A ballot box needs a rear wall that also stops its drawer and holds down the loose rear edge of its top. With the middle of the lower edge on the inner face as datum, the side walls' rear edges stand 95 to 107 mm out on both sides and 217 mm high, with level grain and nail pilots 102 mm out at heights 20, 67, 114, 161 and 208. The top fills heights 217 to 228 mm and ends flush with this wall's upper edge. Its rear tongue, 5 mm thick from height 217 and 190 mm wide at the root, reaches 3 mm past the inner face and may creep 2 mm further as the top swells. The drawer, 189 mm wide and 58 mm high, is pushed shut against the inner face. Make 200 a year, no more than 20 mm thick, for a room that is dry in winter and damp in summer.

Level grain, as in the side walls, lets this board be glued along their full height without splitting. It is oak, 214 × 228 × 10 mm, sawn from an edge-glued panel since it is over 200 mm across the grain.

The top's tongue runs in a groove 5.4 mm high and 5 mm deep. That gives 0.2 mm above and below, and the 2 mm of creep behind the tongue. Half the board's thickness remains behind the groove, and 5.8 mm of wood above it keeps the top down. The groove is 195.4 mm long and stops about 9 mm short of each end, so it doesn't show from the side.

Ten 1.2 mm pilots go right through for 1.4 mm nails. The lowest pair sits at drawer height, where the drawer strikes. The upper corners are rounded at 2 mm. With the inner face up, the router cuts groove, pilots and outline in one setting.

The model, in FreeCAD:

```python
"""Back. Inner face up. It runs up behind the top, holds its tongue down, and is the drawer's stop.

The origin is the middle of the lower edge on the outer face, so the brief's datum lies at Z = 10; heights run along Y.
"""

import FreeCAD as App
import Part
from FreeCAD import Vector

HEIGHT = 240
CASE_W = 214
BASE_T, SIDE_T, TOP_T, BACK_T = 12, 12, 11, 10
OPENING_H = 59
EDGE_R = 2
FIT = 0.2
SIDE_H = HEIGHT - BASE_T - TOP_T
BACK_H = HEIGHT - BASE_T
INSIDE_W = CASE_W - 2 * SIDE_T
TOP_TONGUE_T = 5
TOP_TONGUE_L = 5
BACK_GROOVE_W, BACK_GROOVE_Z = TOP_TONGUE_T + 2 * FIT, SIDE_H + TOP_TONGUE_T / 2
PIN_PILOT = 1.2
PIN_INSET, PIN_START, PIN_PITCH, PIN_ROWS = 5, 8, 47, 4
PIN_X = CASE_W / 2 - PIN_INSET
PIN_ZS = [OPENING_H + PIN_START + i * PIN_PITCH for i in range(-1, PIN_ROWS)]  # heights from the lower edge
BACK_PINS = [(s * PIN_X, z) for s in (-1, 1) for z in PIN_ZS]

panel = Part.makeBox(CASE_W, BACK_H, BACK_T, Vector(-CASE_W / 2, 0, 0))
upper_corners = [
    e
    for e in panel.Edges
    if e.BoundBox.ZLength > BACK_T / 2 and e.CenterOfMass.y > BACK_H / 2
]
panel = panel.makeFillet(EDGE_R, upper_corners)

# Groove with round ends
x, r = INSIDE_W / 2, BACK_GROOVE_W / 2
y, z = BACK_GROOVE_Z, BACK_T - TOP_TONGUE_L
outline = Part.Wire([
    Part.LineSegment(Vector(-x, y - r, z), Vector(x, y - r, z)).toShape(),
    Part.Arc(Vector(x, y - r, z), Vector(x + r, y, z), Vector(x, y + r, z)).toShape(),
    Part.LineSegment(Vector(x, y + r, z), Vector(-x, y + r, z)).toShape(),
    Part.Arc(Vector(-x, y + r, z), Vector(-x - r, y, z), Vector(-x, y - r, z)).toShape(),
])
groove = Part.Face(outline).extrude(Vector(0, 0, TOP_TONGUE_L))

pins = [Part.makeCylinder(PIN_PILOT / 2, BACK_T + 2, Vector(px, py, -1)) for px, py in BACK_PINS]

result = panel.cut([groove] + pins)
Part.show(result)
```
